A tension spring of 9 mm wire hangs with its hook on a crank pin. The pin makes a full turn each time a breaker closes and is recharged, under up to 2,180 N. If the hook rubbed on the pin, both would wear, so we want something between them that the hook can rest in without sliding.

The pin is steel 42CrMo4, Ø15.95 and greased. Between the crank's face and the pin's head there is 20.7 mm. The hook is bent to an inside diameter of 46 and must go on over your piece. It has to stay in the middle of that length.

Temperatures are those of a switchroom. 200 a year.

The sliding should happen between the pin and a plain bore, where grease stays and the load spreads. I make a grooved ring that turns on the pin while the hook lies still in its groove.

It is 20 mm long with a 16 mm bore, which gives 2,180 / (16 × 20) = 7 MPa. Bronze CuSn12 runs well on greased steel at that pressure.

The groove has a radius of 5 mm for wire of 4.5 mm, so the hook finds its own seat in the middle. Its root is 25 mm across and leaves 4.5 mm of wall over the bore. The flanks rise to 32 mm, 3.5 mm above the root, and pass easily through the hook.

It is turned from bar. Chamfers at both ends of the bore ease it onto the pin.

The model, in FreeCAD:

```python
"""Spring thimble."""

import FreeCAD as App
import Part
from FreeCAD import Vector

THIMBLE_D, THIMBLE_ROOT, THIMBLE_GROOVE_R, THIMBLE_BORE, THIMBLE_W = 32, 25, 5, 16, 20


def bush(outer, inner, length, edge=0.5):
    """A turned tube, chamfered inside and out."""
    piece = Part.makeCylinder(outer / 2, length).cut(Part.makeCylinder(inner / 2, length))
    rims = [e for e in piece.Edges if isinstance(e.Curve, Part.Circle)]
    return piece.makeChamfer(edge, rims)


def make_spring_thimble():
    """The crank's big end: the closing spring's hook lies still in its groove, and the greased pin turns in its bore with 7 MPa."""
    thimble = bush(THIMBLE_D, THIMBLE_BORE, THIMBLE_W)
    groove = Part.makeTorus(THIMBLE_ROOT / 2 + THIMBLE_GROOVE_R, THIMBLE_GROOVE_R, Vector(0, 0, THIMBLE_W / 2))
    return thimble.cut(groove)


result = make_spring_thimble()
Part.show(result)
```
